Three of these carry a 5 kg control box beside a welding positioner. The box hangs outside a 5 mm upright plate whose outer face lies 155 mm from the machine's middle plane. Hand levers sweep past the box at up to 196 mm from that plane, and ISO 13854 asks for 25 mm of finger room between them and the box's back. The plate has 8.5 mm holes. Behind two of them is an M8 thread that starts at the plate's inner face, and behind the third there is room for an M8 nut. An M8 screw holds the box's 1.5 mm sheet and reaches 10.5 mm beyond it. The box's centre of gravity is 58 mm from its back. We need 600 a year.

Finger room sets the length: 196 + 25 - 155 = 66 mm, so the body is 68 mm long. The load hardly matters. The box makes 49 N x 0.126 m = 6 N·m at the plate, which three M8 joints carry easily.

I turn it from 14 mm hexagon bar in free-cutting steel. The hexagon stays on the body, so an ordinary spanner tightens it and no flats need milling. One end carries an M8 thread on an 18 mm shank. That passes the 5 mm plate and leaves 13 mm for the thread behind it, or enough for a full nut.

A 6.2 mm undercut, 3 mm long, lets the thread run out before the shoulder, so the hexagon's face seats flat on the plate. The other end is tapped M8, 14 mm deep, which takes the box's screw with room to spare.

The part in CadQuery (millimetres):

```python
"""Box stud."""

import math
import cadquery as cq

PITCH = 1.25  # ISO metric coarse
DRILL_POINT = 118

STUD_AF, STUD_L, STUD_THREAD = 14, 68, 18  # the studs keep the box a finger's 25 mm (ISO 13854) from the chuck's levers

# The tapped hole is drawn at its major diameter
TAP_D, TAP_DEPTH = 8, 14
DRILL_D = TAP_D - PITCH
DRILL_DEPTH = TAP_DEPTH + 3 * PITCH
POINT = DRILL_D / 2 / math.tan(math.radians(DRILL_POINT / 2))

# Threaded end, with its chamfer and the neck under the hexagon
thread = (
    cq.Workplane("XZ")
    .polyline([
        (0, -STUD_THREAD),
        (4 - 0.8, -STUD_THREAD),
        (4, -STUD_THREAD + 0.8),
        (4, -3),
        (3.1, -3),
        (3.1, 0),
        (0, 0),
    ])
    .close()
    .revolve(360, (0, 0, 0), (0, 1, 0))
)

# Blind tapped hole in the top
hole = (
    cq.Workplane("XZ", origin=(0, 0, STUD_L))
    .polyline([
        (0, 1),
        (TAP_D / 2, 1),
        (TAP_D / 2, -TAP_DEPTH),
        (DRILL_D / 2, -TAP_DEPTH),
        (DRILL_D / 2, -DRILL_DEPTH),
        (0, -DRILL_DEPTH - POINT),
    ])
    .close()
    .revolve(360, (0, 0, 0), (0, 1, 0))
)

result = (
    cq.Workplane("XY")
    .polygon(6, 2 * STUD_AF / math.sqrt(3))
    .extrude(STUD_L)
    .union(thread)
    .cut(hole)
)
```
